To make a towed sonar fish hang nearly level, about 20 kg must sit as far forward as possible, on the front face of a stainless steel 316 bulkhead inside the flooded nose. The bulkhead is 16 mm thick and has a central 40 mm bore and three 11 mm holes on a 45 mm radius, at 0, 120 and 240 degrees from the top; ahead of its face there is room for a body 160 mm in diameter and 180 mm long. The fish may be jerked at 3 g while it is hoisted, and it stays in salt water for months; 12 are needed a year.

20 kg has to fit a space 160 mm across and 180 long. Lead would be shorter, but steel fits too, and 316 makes no galvanic couple with the bulkhead. The weight is turned from bar and painted, but for its rear face, pilot and threads: the pilot has only 0.05 mm of room all round, which a coat of paint would fill.

A cylinder 140 mm in diameter and 170 long, tapered to 110 over its first 20 mm, has 2.56 million mm³, or about 20.4 kg. It leaves 10 mm all round.

A 39.9 mm pilot, 8 mm long, centres it in the bulkhead's bore. It is too short to be trusted with the weight while the screws are started: 0.2 kN, 83 mm ahead of the face, tips it with 17 N m, and it may drop out. So the weight is stood on its front end, and the bulkhead, off the fish, is laid on it and screwed down. Three M10 threads, 18 mm deep, take screws from behind. At 3 g the weight pulls with 0.6 kN, some 83 mm ahead of the face: 50 N m. If it acts downward, the top screw alone, 114 mm from the lower edge, would see less than 0.5 kN.

The model, in build123d:

```python
"""Ballast. It trims the fish to hang about 5 degrees tail down in air, and about 4 nose down in water."""

from math import cos, radians, sin
from build123d import *

PITCH = {3: 0.5, 4: 0.7, 5: 0.8, 6: 1.0, 8: 1.25, 10: 1.5, 12: 1.75, 16: 2.0, 20: 2.5}
LEAD_IN = 1
BALLAST_L, BALLAST_R, BALLAST_PILOT, BALLAST_THREAD = 170, 70, 20, 18
BALLAST_OUTSIDE = [(-BALLAST_L, 55), (-BALLAST_L + 20, BALLAST_R), (-LEAD_IN, BALLAST_R), (0, BALLAST_R - LEAD_IN), (0, BALLAST_PILOT - 0.05), (7, BALLAST_PILOT - 0.05), (8, BALLAST_PILOT - LEAD_IN)]
BALLAST_SCREWS = [(45, a) for a in (0, 120, 240)]  # radius, angle


def axial(x, spot, way=1):
    """On a face across the x axis at spot = (radius, angle), with z pointing aft (way 1) or forward (-1)."""
    return Pos(x, spot[0] * sin(radians(spot[1])), spot[0] * cos(radians(spot[1]))) * Rot(0, 90 * way, 0)


def tapped(d, depth, pitch=None):
    """A blind thread, with its tap drill three pitches deeper."""
    pitch = pitch or PITCH[d]
    Hole(d / 2, depth)
    Hole((d - pitch) / 2, depth + 3 * pitch)


def half_section(outside, bore=None, axis="z"):
    bore = bore or [(outside[0][0], 0), (outside[-1][0], 0)]
    with BuildSketch(Plane.XY if axis == "x" else Plane.XZ) as section:
        Polygon(*[(s, r) if axis == "x" else (r, s) for s, r in outside + bore[::-1]], align=None)
    return section.sketch


with BuildPart() as ballast:
    revolve(half_section(BALLAST_OUTSIDE, axis="x"), Axis.X)
    with Locations(*[axial(0, spot) for spot in BALLAST_SCREWS]):
        tapped(10, BALLAST_THREAD)

result = ballast.part
```
